- Keeps rain out between a drone's flat deck and its removable canopy. It is glued to the deck, and stays there when the canopy comes off.
- Datum: top of the deck, on its centre line and 362 mm behind its front edge, y to the rear. The seal line, for the +x half, is (96, -351), (133, -210), (165, -183), (185, -93), (194, -22), (194, 17), (157, 151), (126, 171), (92, 191); the other half mirrors it.
- The canopy's edge stops 4.4 mm above the deck, held there by posts. It runs about 1 to 3 mm inside the line, but cuts across the two front corners, where it reaches about 10 mm in.
- At six arm blocks, screw heads on the deck end 1.2 mm outside the line, and others begin 6.7 mm inside it. At each rear block the line bends beside one of these, which begins only 6.4 mm inside.
- Opened at most service stops; -10 to 55 °C.
- 100 needed a year.

The screw heads leave a lane 7.9 mm wide at the arm blocks. A ring 6 mm wide, with its outer edge on the seal line, fits there with 0.7 mm to spare on the inside, or 0.4 mm at the bend by each rear block, and still covers the canopy's edge.

I make it 6 mm thick. Held at 4.4 mm it is squeezed by 27 %, enough to follow a formed edge that isn't quite flat, and the posts keep it from being crushed further.

At the front corners the canopy cuts inward, where a plain 6 mm band would miss part of its edge. There I round the inner outline to 20 mm, which widens the foam to almost 13 mm across the corner.

Closed-cell foam doesn't soak up rain. It must be EPDM with no neoprene in it, as neoprene gives off hydrogen chloride under the laser. The ring is cut in one piece from sheet by laser, so there is no joint to leak and no cutting die to pay for.

The model, in CadQuery:

```python
"""Canopy gasket."""

import cadquery as cq

NOSE = (106, -364)  # corners of the hull between the hinge blocks
FLANK = (198, -95)
TAIL = (96, 204)
HULL_BACK = 2  # the hull passes so far behind the face of each block
SIDE_ARM = ((209, -2), 0)
REAR_ARM = ((152, 172), 57)
FRONT_ARM = ((162, -205), -50)
BLOCK_W = 42
GASKET_T = 6
GASKET_W = 6
CANOPY_IN = 13
Z = cq.Vector(0, 0, 1)


def closed(half):
    """A whole outline from its +x half."""
    return [*half, *((-x, y) for x, y in reversed(half))]


def inset(points, by):
    """An anticlockwise polygon, each side moved inward."""
    corners = []
    for a, b, c in zip([points[-1], *points], points, [*points[1:], points[0]]):
        m, n = (Z.cross(cq.Vector(*q) - cq.Vector(*p)).normalized() for p, q in ((a, b), (b, c)))
        corner = cq.Vector(*b) + (m + n) * (by / (1 + m.dot(n)))
        corners.append((corner.x, corner.y))
    return corners


def block_corners(root, bearing):
    place = cq.Location((*root, 0), (0, 0, 1), bearing)
    return [(place * cq.Location((-HULL_BACK, y, 0))).toTuple()[0][:2] for y in (-BLOCK_W / 2, BLOCK_W / 2)]


HULL = closed([NOSE, *block_corners(*FRONT_ARM), FLANK, *block_corners(*SIDE_ARM), *block_corners(*REAR_ARM), TAIL])

# the canopy's edge squeezes it by a good quarter
opening = (
    cq.Workplane("XY")
    .polyline(inset(HULL, CANOPY_IN + GASKET_W))
    .close()
    .extrude(GASKET_T)
    .edges("|Z")
    .edges("<Y")
    .fillet(20)
)
gasket = cq.Workplane("XY").polyline(inset(HULL, CANOPY_IN)).close().extrude(GASKET_T).cut(opening)

result = gasket
```
